Moving end of a prosthetic thumb, bent by a cord and opened by a spring. Datum: hinge axis, x across, y to the back, z to the tip.

- Hinge: a fork 9.3 mm wide, its ends rounded to 4.3 mm radius, with a bush standing 0.1 mm proud of each inner face; a 3.02 mm pin pressed in; 60° of travel.
- Cord: 0.8 mm, 120 N, to act at a radius of at least 7 mm throughout. It ends in a hollow M5 screw, 7 mm long, on the line x = 0, z = 7, set from the back with 1.5 mm of travel each way. The screw's threaded insert is 6 mm across and 6 mm long.
- Spring: hook on a 2 mm pin at y = 1.2, z = -6.9; up to 5.2 N. Two fixed lugs beside it stop the open thumb.
- Rubber pad on the palm side and tip. Its core has a keel 5 mm wide with its top at y = 6.3, fastened by an M2 screw at z = 22 from the back; there the keel swells to a round boss 6.4 mm across.
- Payload 1 kg at the tip, about 40 mm from the hinge.
- 100 a year.

A drum, a spring fork, a cord channel and a smooth skin in one piece suit powder printing in PA12. The pin holes are finished afterwards.

The 8.7 mm tongue leaves 0.3 mm each side in the fork, and 0.2 mm to each bush, which sets its side play. Its cord groove has a floor of 6.6 mm radius, so the cord's centre runs at 7 mm: 120 N gives 0.84 N m, against 0.39 N m for the payload.

The cord passes straight through to the back. Its insert goes in from there and rests on a shoulder 0.35 mm wide, so the pull seats it: 120 N / 6.2 mm² = 19 MPa. A 5.3 mm well below leaves the screw room to travel.

Opposite, a heel of 9.6 mm radius holds the spring's pin in a 4.6 mm fork, and its step meets the lugs. The pad's keel lies in a groove with 0.15 mm of play, under one sunk screw.

The part in CadQuery (millimetres):

```python
"""Thumb tip."""

import math
import cadquery as cq

CLEAR = {2: 2.4, 2.5: 2.9, 3: 3.4, 4: 4.5}
SUNK_HEAD = {2: 4.5, 2.5: 5.6, 3: 6.7}  # ISO 10642
DOWEL_D = 2
PIN_D = 3
KEEL_W = 5
KEEL_TOP = 3.8
KEEL_PLAY = 0.15
KEEL_BOSS = 6.4
CORE_COVER = 2
HINGE_R = 4.3
THUMB_TONGUE = 8.7
TIP_ROWS = [(z, -half, half, y0, y1, 2.6, (y0 + y1) / 2) for z, half, y0, y1 in [
    (-6, 8.8, -3, 11.7), (0, 9, -3.6, 12), (8, 9.2, -5, 11.9), (14, 9.3, -6.5, 10.9), (20, 9.2, -6.3, 10.2), (25.5, 8.7, -4.9, 11), (31, 7.8, -2.1, 12.3),
    (35, 6.2, 1.8, 13.1), (37, 4.2, 5, 12.6), (38, 1.5, 8.8, 11.2)]]
THUMB_PAD = dict(y=2.5, z0=17, z1=28, end=32.5, screw=22, head=10.1, seam=[(-12, 11), (2, 17, 8), (5.5, 29, 12), (20, 38)])
TENDON_D = 0.8
TENDON_R = 7
HEEL_R = 9.6
HEEL_PIN = (1.2, -6.9)
HOOK_ROOM = 2.3
HEEL_STEP = [(-4, -12), (-2, 0)]
ADJUSTER_D = 5
ADJUSTER_INSERT = (6, 6)
ADJUSTER_INSERT_Y = 10
ADJUSTER_FLOOR = 1.3
TENDON_FLARE = [(0, 7.8), (-8, 11.5), (-8, 5), (0, 7)]  # the shut thumb's tendon lifts off the drum into this


def polar(radius, angle):
    return radius * math.cos(math.radians(angle)), radius * math.sin(math.radians(angle))


def heading(a, b):
    return math.degrees(math.atan2(b[1] - a[1], b[0] - a[0]))


def belt(discs):
    """An outline on YZ that runs anticlockwise round discs (y, z, radius): no radius is a corner, a negative one a hollow."""
    discs = [(d[0], d[1], d[2] if len(d) > 2 else 0) for d in discs]
    pairs = list(zip(discs, discs[1:] + discs[:1]))
    outs = [heading(a, b) - math.degrees(math.acos((a[2] - b[2]) / math.dist(a[:2], b[:2]))) for a, b in pairs]

    def on(disc, angle):
        dx, dy = polar(disc[2], angle)
        return disc[0] + dx, disc[1] + dy

    outline = cq.Workplane("YZ").moveTo(*on(discs[0], outs[-1]))
    for (a, b), before, out in zip(pairs, outs[-1:] + outs, outs):
        if a[2]:
            sweep = (out - before) % 360 - 360 * (a[2] < 0)
            outline = outline.threePointArc(on(a, before + sweep / 2), on(a, out))
        outline = outline.lineTo(*on(b, out))
    return outline.close()


def section(z, x0, x1, y0, y1, power, mid):
    """The outline of a row: two halves of superellipses that meet on the widest line."""
    x, half, edges = (x0 + x1) / 2, (x1 - x0) / 2, []
    turns = [k * math.pi / 400 for k in range(400)] + [math.pi]
    for high in (y1 - mid, y0 - mid):
        fine = [cq.Vector(x + half * math.copysign(abs(math.cos(t)) ** (2 / power), math.cos(t)),
                          mid + (high * math.sin(t) ** (2 / power) if 0 < k < 400 else 0), z) for k, t in enumerate(turns)]
        run = [0]
        for a, b in zip(fine, fine[1:]):
            run.append(run[-1] + (b - a).Length)
        points = [fine[0]]
        for k in range(1, 12):
            s = run[-1] * k / 12
            i = sum(r <= s for r in run) - 1
            points.append(fine[i] + (fine[i + 1] - fine[i]) * ((s - run[i]) / (run[i + 1] - run[i])))
        points.append(fine[-1])
        ways = [cq.Vector(0, math.copysign(run[-1] / 12, way * high), 0) for way in (1, -1)]
        edges.append(cq.Edge.makeSpline(points, tangents=ways, parameters=[float(k) for k in range(13)], scale=False))
    return cq.Wire.assembleEdges(edges)


def body(rows, count=24):
    """A smooth solid along z through rows, which it never overshoots."""
    steps = [math.hypot(b[0] - a[0], max(abs(v - u) for u, v in zip(a[1:5], b[1:5]))) for a, b in zip(rows, rows[1:])]
    rates = [[(v - u) / h for u, v in zip(a, b)] for a, b, h in zip(rows, rows[1:], steps)]
    slopes = [rates[0], *([2 * p * q / (p + q) if p * q > 0 else 0 for p, q in zip(a, b)] for a, b in zip(rates, rates[1:])), rates[-1]]
    wires = []
    for i in range(count):
        s, k = i * sum(steps) / (count - 1), 0
        while k < len(steps) - 1 and s > steps[k]:
            s, k = s - steps[k], k + 1
        t, h = s / steps[k], steps[k]
        wires.append(section(*[
            (1 + 2 * t) * (1 - t) ** 2 * a + t * (1 - t) ** 2 * h * p + t * t * (3 - 2 * t) * b + t * t * (t - 1) * h * q
            for a, b, p, q in zip(rows[k], rows[k + 1], slopes[k], slopes[k + 1])]))
    return cq.Workplane(obj=cq.Solid.makeLoft(wires))


def pad_side(pad, more=0.0):
    """The room of the pad, beyond its seam."""
    corners = [*pad["seam"], (20, 60), (-12, 60)]
    side = cq.Workplane("YZ", origin=(-12, 0, 0)).polyline([c[:2] for c in corners]).close().extrude(24)
    for y, z, radius in [c for c in corners if len(c) > 2]:
        side = side.edges(cq.selectors.NearestToPointSelector((0, y, z))).fillet(radius)
    return side.translate((0, 0, -more))


def keel_groove(pad, more):
    """The groove of the core's keel and of the boss of its insert."""
    low, high = pad["z0"] + CORE_COVER - more, pad["end"]
    back = cq.Workplane("XZ", origin=(0, pad["y"] + KEEL_TOP, 0))
    keel = back.center(0, (low + high) / 2).rect(KEEL_W + 2 * more, high - low).extrude(KEEL_TOP + 1).edges("|Y").fillet(1 + more)
    boss = (
        cq.Workplane("XZ", origin=(0, pad["y"] + KEEL_TOP, pad["screw"]))
        .circle(KEEL_BOSS / 2 + more)
        .extrude(KEEL_TOP + 1)
    )
    return keel.union(boss)


tip = body(TIP_ROWS).intersect(
    belt([(0, 0, -HINGE_R - 0.4), (5, -3.6), (14, -2), (16, 45), (-10, 45), (-10, 11), (-3, 5)]).extrude(12, both=True)
)

# tongue: a drum for the tendon and a heel for the spring
heel = (
    cq.Workplane("YZ")
    .circle(HEEL_R)
    .extrude(THUMB_TONGUE / 2, both=True)
    .cut(cq.Workplane("YZ").polyline([(-12, -12), *HEEL_STEP, (0, 12), (-12, 12)]).close().extrude(THUMB_TONGUE, both=True))
)
drum = cq.Workplane("YZ").circle(TENDON_R + 0.8).extrude(THUMB_TONGUE / 2, both=True)
tip = tip.union(heel.union(drum))

# tendon groove
groove = (
    cq.Workplane("YZ")
    .circle(TENDON_R + 1)
    .circle(TENDON_R - TENDON_D / 2)
    .extrude(0.8, both=True)
    .intersect(cq.Workplane("YZ").center(-3.5, 4).rect(13, 12).extrude(2, both=True))
)
tip = tip.cut(groove).cut(cq.Workplane("YZ").polyline(TENDON_FLARE).close().extrude(0.8, both=True))

tip = (
    tip.copyWorkplane(cq.Workplane("ZX", origin=(0, 13, 0)))
    .pushPoints([(TENDON_R, 0)])
    .hole(1.6, 13)
    .pushPoints([(TENDON_R, 0)])
    .hole(ADJUSTER_INSERT[0] + 0.6, 13 - ADJUSTER_INSERT_Y)
    .pushPoints([(TENDON_R, 0)])
    .hole(ADJUSTER_D + 0.3, 13 - ADJUSTER_FLOOR)
    .copyWorkplane(cq.Workplane("ZX", origin=(0, ADJUSTER_INSERT_Y, 0)))
    .pushPoints([(TENDON_R, 0)])
    .hole(*ADJUSTER_INSERT)  # the tendon pulls the insert onto this bore's shoulder
)

# fork for the spring's hook
tip = tip.cut(belt([(*HEEL_PIN, 2.6), (-12, -6, 1), (-12, -16), (4, -16)]).extrude(HOOK_ROOM, both=True))

# the room of the pad and its core, and the screw's hole
tip = tip.cut(pad_side(THUMB_PAD, 0.1)).cut(keel_groove(THUMB_PAD, KEEL_PLAY))
tip = (
    tip.copyWorkplane(cq.Workplane("ZX", origin=(0, THUMB_PAD["head"] + 4, 0)))
    .pushPoints([(THUMB_PAD["screw"], 0)])
    .hole(SUNK_HEAD[2] + 0.2, 4)
    .copyWorkplane(cq.Workplane("ZX", origin=(0, THUMB_PAD["head"], 0)))
    .pushPoints([(THUMB_PAD["screw"], 0)])
    .cskHole(CLEAR[2], SUNK_HEAD[2], 90, THUMB_PAD["head"] - THUMB_PAD["y"])
)

tip = tip.cut(cq.Workplane("YZ").circle(PIN_D / 2).extrude(6, both=True))
tip = tip.cut(cq.Workplane("YZ").center(*HEEL_PIN).circle(DOWEL_D / 2).extrude(6, both=True))

result = tip
```
